Two side guards protect the working end of a magnetic gripper that digs among loose steel parts; 400 are needed a year. Heights are measured up from the gripper's contact faces, in mm.

- Each guard lies against the flat edges of two steel pole shoes and covers the thin-walled magnet housing between them. The end is 46 long.
- Each shoe edge has one M3 thread, 6 deep, at height 3.5. The two threads are 39 apart.
- The gripper's neck starts at height 25.1, and its side stands 2 further out than the shoe edges. It is 46 long too, and its upright corners are rounded to a radius of 2.
- The guard may stand out 7 at most, screws included.
- Only the shoes may touch the work, even with ordinary screw tolerances.
- The guard bridges two opposite magnetic poles and must not short them.
- Parts must not catch on it as the gripper is drawn up out of the bin.

Since the plate lies across both poles, it is austenitic 304. It measures 46 × 24.5 × 4 mm, laser cut from sheet, and ends 0.3 mm below the neck.

Its lower edge sits 0.3 mm behind the contact faces. Countersunk screws fix the height only to a tenth or two, and a flush edge would sometimes hold the poles off the work. The M3 heads lie flush in 6.72 mm countersinks. With centres at 3.5 mm, each rim runs out by 0.16 mm at the lower edge, which I accept because the threads are fixed. The holes are drilled and countersunk in a jig that locates on that same edge, so the 0.3 mm is kept.

The outer top edge has a 2 mm bevel. The plate stands 4 mm out and the neck 2 mm, so the bevel ends level with the neck's side and leaves no ledge along it. The laser outline also cuts both top corners off by 2 mm at 45°. The neck is rounded there, and a square corner would stand out past it as a flat tip of up to 0.8 mm, which can hook a part.

CAD program (FreeCAD, mm):

```python
"""Armor wall. Lies flat, outer face up, with the pole faces at y = 0. It touches both poles, so it is austenitic."""

import FreeCAD as App
import Part
from FreeCAD import Vector

CLEAR = {2: 2.2, 2.5: 2.7, 3: 3.4, 4: 4.5, 6: 6.6}
SUNK_HEAD = {3: (6.72, 2), 4: (8.96, 2.5)}
NOSE_L = 46
ARMOR_T, ARMOR_H, ARMOR_BEVEL = 4, 24.8, 2
ARMOR_CORNER = 2  # cut off both top corners, where the neck above is rounded
ARMOR_SCREW_Y = 19.5
ARMOR_SCREW_Z = 3.5
ARMOR_BACK = 0.3  # the walls end behind the pole faces, so that only the poles touch the work


def blind(d, depth, top):
    return Part.makeCylinder(d / 2, depth, top - Vector(0, 0, depth))


def sink(d, top):
    return Part.makeCone(0, d / 2, d / 2, top - Vector(0, 0, d / 2))


wall = Part.makeBox(NOSE_L, ARMOR_H - ARMOR_BACK, ARMOR_T, Vector(-NOSE_L / 2, ARMOR_BACK, 0))
bevel = [
    e for e in wall.Edges
    if abs(e.CenterOfMass.y - ARMOR_H) < 1e-4 and abs(e.CenterOfMass.z - ARMOR_T) < 1e-4
]
wall = wall.makeChamfer(ARMOR_BEVEL, bevel)

for side in (-1, 1):
    x_out = side * (NOSE_L / 2 + ARMOR_CORNER)
    x_in = side * (NOSE_L / 2 - 2 * ARMOR_CORNER)
    y_out = ARMOR_H + ARMOR_CORNER
    y_in = ARMOR_H - 2 * ARMOR_CORNER
    points = [Vector(x_out, y_in, -1), Vector(x_out, y_out, -1), Vector(x_in, y_out, -1)]
    corner = Part.Face(Part.makePolygon(points + points[:1]))
    wall = wall.cut(corner.extrude(Vector(0, 0, ARMOR_T + 2)))

for side in (-1, 1):
    top = Vector(side * ARMOR_SCREW_Y, ARMOR_SCREW_Z, ARMOR_T)
    wall = wall.cut(blind(CLEAR[3], ARMOR_T, top))
    wall = wall.cut(sink(SUNK_HEAD[3][0], top))

result = wall.removeSplitter()
Part.show(result)
```
